Cover for a 6 W single-board computer on top of a mobile robot; 1,500 a year.

- Datum: board centre, on the mounting plate (mm; x left, y rearward). The board is 140 × 98, its top at z 6.8; its heat sink stands 14 higher.
- Plate: tapped M3 at (±82.5, ±44).
- Rear sockets end at y 52 and stand on the board. Centre x, width × height: −62, 9×11; −46, 14×13; −28, 14×7; −7, 15×3; 15, 15×6; 36, 16×13; 53, 7×7; 63, 5×5.
- Locking plugs need 2 mm holes at (x, z) −46, 3.6; −28, 17.5; 15, 17.
- Front connectors span x −64.5 to 66, up to 10 above the board.
- A vented lid, 146 × 102, screws on top with M3 at (±55, ±22). Its rear right corner, beyond x −54 and y 28, is cut away for the antenna.
- Antenna: M6 bulkhead at (−63, 38), on top.
- Heat leaves upward, without a fan.

The case is a box over a board, full of exact cut-outs. A laser makes them in one pass, so it is 1.21 mm DC01, cut flat and folded down on four sides.

- **Size.** 148 × 104 × 26 mm without its feet. The heat sink ends at z 20.8 and the roof's underside is at 24.8, which leaves 4 mm.
- **Feet.** The two side walls turn outward into flanges with four 3.4 mm holes. The end walls stop 0.5 mm above the plate, so only the feet bear.
- **Rear wall.** It lies flush with the sockets, and each opening has 0.3 mm of play all round.
- **Front wall.** One window of 132 × 13.3 mm spans the whole row of connectors. It begins at z 6.5, 0.3 mm below the board's top, like the rear openings. If it began 1 mm above the board, the wall would mask the lowest millimetre of each connector and a plug could catch on it. Its corners have a radius of 0.6 mm, as 1.5 mm would just cover the corner of the connector that begins at x −64.5.
- **Roof.** An opening of 90 × 76 mm lets the heat rise to the vented lid. The lid's clinch nuts sit in the rim outside it, and a 6.5 mm hole takes the antenna.

The part in CadQuery (millimetres):

```python
"""Computer case."""

import cadquery as cq

THIN = 1.21
THIN_R = 1.2
BOARD_T = 1.6
PLATE_TOP = 237
PLATE_T = 4.76
PLATE_Z = PLATE_TOP - PLATE_T
COMPUTER = (148, 104, 26)
COMPUTER_SCREW_PITCH = (165, 88)
LID_SCREW_PITCH = (110, 44)
ANTENNA_AT = (-63, 38)
LOCK_HOLES = [(-46, 3.6), (-28, 17.5), (15, 17)]
SBC_Z = PLATE_Z + 10
PORTS = {"supply": (-62, 9, 11), "USB pair": (-46, 14, 13), "USB": (-28, 14, 7), "card": (-7, 15, 3), "HDMI": (15, 15, 6), "RJ45": (36, 16, 13), "headset": (53, 7, 7), "reset": (63, 5, 5)}  # x, width, height
CLEAR = {2: 2.4, 2.2: 2.5, 2.5: 2.9, 3: 3.4, 4: 4.5, 5: 5.5, 6: 6.6, 8: 9}  # clearance holes, ISO 273
CLINCH = {3: (4.2, 6.3, 1.5), 4: (5.4, 7.9, 2), 5: (6.4, 8.7, 2), 6: (8.7, 11, 4)}  # self-clinching nuts: hole, body, height


def patch(x0, z0, x1, z1, depth, radius):
    """A block with rounded corners, from y = 0 toward -y."""
    return (
        cq.Workplane("XZ")
        .center((x0 + x1) / 2, (z0 + z1) / 2)
        .rect(x1 - x0, z1 - z0)
        .extrude(depth)
        .edges("|Y")
        .fillet(radius)
    )


(wall, end, height), flange, board_top = (COMPUTER[0] / 2, COMPUTER[1] / 2, COMPUTER[2]), COMPUTER_SCREW_PITCH[0] / 2 + 5, SBC_Z + BOARD_T - PLATE_TOP

# top, side walls and flanges
points = [(-flange, 0), (THIN - wall, 0), (THIN - wall, height - THIN), (wall - THIN, height - THIN), (wall - THIN, 0), (flange, 0)]
other = [(flange, THIN), (wall, THIN), (wall, height), (-wall, height), (-wall, THIN), (-flange, THIN)]
cover = (
    cq.Workplane("XZ", origin=(0, end - 3, 0))
    .polyline(points + other)
    .close()
    .extrude(2 * (end - 3))
    .edges("|Y exc (<Z or >Z)")
    .filter(lambda e: abs(e.Center().x) < wall + 1)
    .fillet(THIN_R)
    .edges("|Y and (<Z or >Z)")
    .filter(lambda e: abs(e.Center().x) < wall + 1)
    .fillet(THIN_R + THIN)
)

# front and back walls
ends = (
    cq.Workplane("YZ", origin=(3 - wall, 0, 0))
    .polyline([
        (end, 0.5), (end, height), (-end, height), (-end, 0.5),
        (THIN - end, 0.5), (THIN - end, height - THIN), (end - THIN, height - THIN), (end - THIN, 0.5),
    ])
    .close()
    .extrude(2 * (wall - 3))
    .edges("|X and >>Z[-2]")
    .fillet(THIN_R)
    .edges("|X and >Z")
    .fillet(THIN_R + THIN)
)

part = (
    cover.union(ends)
    .copyWorkplane(cq.Workplane("XY"))
    .rarray(*COMPUTER_SCREW_PITCH, 2, 2)
    .circle(CLEAR[3] / 2)
    .cutBlind(THIN)
)

# the lid opening, its screws and the antenna
part = (
    part.cut(
        cq.Workplane("XY", origin=(0, 0, height))
        .rect(90, 76)
        .extrude(-THIN)
        .edges("|Z")
        .fillet(4)
    )
    .copyWorkplane(cq.Workplane("XY", origin=(0, 0, height)))
    .rarray(*LID_SCREW_PITCH, 2, 2)
    .circle(CLINCH[3][0] / 2)
    .cutBlind(-THIN)
    .copyWorkplane(cq.Workplane("XY", origin=(0, 0, height)))
    .pushPoints([ANTENNA_AT])
    .circle(6.5 / 2)
    .cutBlind(-THIN)
)

part = part.cut(patch(9 - wall, board_top - 0.3, wall - 7, board_top + 13, end + 1, 0.6))  # the long front window
for x, w, h in PORTS.values():
    part = part.cut(patch(x - w / 2 - 0.3, board_top - 0.3, x + w / 2 + 0.3, board_top + h + 0.3, -end - 1, 0.6))
part = (
    part.copyWorkplane(cq.Workplane("XZ"))
    .pushPoints(LOCK_HOLES)
    .circle(2 / 2)
    .cutBlind(-end - 1)
)

result = part
```
